Each leg of a floor-standing electronics workstation needs an end piece that passes its load into a levelling foot. The leg is a steel tube, 40 x 40 mm outside with 2 mm wall and 4 mm corner radius. The foot has an M10 x 1.5 stud, 50 mm long, on the leg's axis; it rises into the tube as the foot is screwed in, and a nut locks it from below. The station weighs up to 300 kg and may rock on two diagonal feet, so one foot can take 1.5 kN. It stands indoors, and 480 pieces are needed a year.

The piece closes the tube and carries a thread, so a small square of S235 does it: laser cut, drilled 8.5 mm and tapped M10 in a jig, tumbled, and welded to the leg before powder coating. A plug keeps the powder out of the thread, or the stud would not screw in. Mild steel welds to the tube without trouble.

The outline repeats the leg's, 40 x 40 with 4 mm corners, so the plate does not stick out past the tube and the weld has an even edge to follow.

The thickness follows the thread. Ten millimetres gives one diameter of M10, or 6.7 turns. With 1.5 kN on one foot, the shear at the thread's root is about 1500/(π x 8.5 x 10) = 6 MPa, so the plate is far from its limit. The length also guides the stud, which would tilt in a thin plate when the station is pushed. The hole goes right through so that the stud can rise into the leg.

CAD program (FreeCAD, mm):

```python
"""Foot plate."""

import FreeCAD as App
import Part
from FreeCAD import Vector

TUBE = 40
THICKNESS = 10

# The origin is the middle of the underside.
plate = Part.makeBox(TUBE, TUBE, THICKNESS, Vector(-TUBE / 2, -TUBE / 2, 0))
upright = [e for e in plate.Edges if e.BoundBox.ZLength > THICKNESS / 2]
plate = plate.makeFillet(4, upright)
plate = plate.cut(Part.makeCylinder(10 / 2, THICKNESS))  # M10 for the levelling foot

result = plate
Part.show(result)
```
